- Pivot pin for the linkage that tilts the head of a glass-lifting arm.
- Datum: the linkage's middle plane. Two outer plates, 12 mm thick with 30 mm reamed holes, have their inner faces 30.5 mm each side of it.
- Between them lie two link plates, 15 mm thick and centred 22.5 mm each side, with PTFE-lined bushes of 30 mm bore.
- The pin goes in from one side only. A 40 mm cap with an M10 x 25 countersunk screw, 7 mm thick, closes the far side.
- In part of the head's swing the pin's ends pass between two cheeks, whose inner faces are 50 mm each side of the datum.
- With the tilt cylinder at its relief pressure the link pulls or pushes with about 100 kN.
- At one of the two places the cylinder's rod eye, 29.4 mm wide, sits between the link plates. Its push bends the pin there with an estimated 0.9 kN m.
- Slow swinging, no regular greasing, outdoors.
- 400 a year.

Each side passes 50 kN from a link plate to an outer plate, whose middles are 14 mm apart: 50 x 14 = 700 N m. The rod eye's place is worse, with 900 N m. On a 30 mm round that is 900,000 / 2,650 = 340 MPa, so the pin is 42CrMo4.

It is turned from 42 mm bar. The shank is 29.95 mm in diameter, to slide into the bushes, and 85 mm long, level with the outer plates' faces. A 40 x 7 mm head stops it on one side. An M10 thread, 22 mm deep, takes the cap's screw on the other; the screw reaches 18 mm in. Head and cap end 42.5 + 7 = 49.5 mm from the middle plane, 0.5 mm short of the cheeks, so neither may be thicker.

The bushes run dry on the shank, so it is nickel-plated against rust. The end has a 1 mm chamfer, so that it does not scrape their lining on the way in.

The model, in CadQuery:

```python
"""Link pin, along z from its head's outer face at z = 0. The linkage's middle plane is at z = 49.5."""

import cadquery as cq

LUG_T = 12
INSIDE_Y = 30.5
SMALL_PIN = 30
PIN_PLAY = 0.05
SMALL_CAP_D = 40
CAP_T = 7
PITCH = {3: 0.5, 5: 0.8, 6: 1, 8: 1.25, 10: 1.5, 12: 1.75, 16: 2}
EDGE = 1


def tapped(d, depth):
    """A blind thread below z = 0, drilled three pitches deeper."""
    core, end = (d - PITCH[d]) / 2, depth + 3 * PITCH[d]
    return (
        cq.Workplane("XZ")
        .polyline([(0, 0), (d / 2, 0), (d / 2, -depth), (core, -depth), (core, -end), (0, -end - 0.6 * core)])
        .close()
        .revolve(360, (0, 0, 0), (0, 1, 0))
    )


INSIDE_OUT = INSIDE_Y + LUG_T
grip = 2 * INSIDE_OUT

head = cq.Workplane("XY").circle(SMALL_CAP_D / 2).extrude(CAP_T).edges("%CIRCLE").chamfer(EDGE)
shank = (
    cq.Workplane("XY", origin=(0, 0, CAP_T))
    .circle((SMALL_PIN - PIN_PLAY) / 2)
    .extrude(grip)
    .faces(">Z")
    .edges()
    .chamfer(EDGE)
)

result = head.union(shank).cut(tapped(10, 22).translate((0, 0, CAP_T + grip)))
```
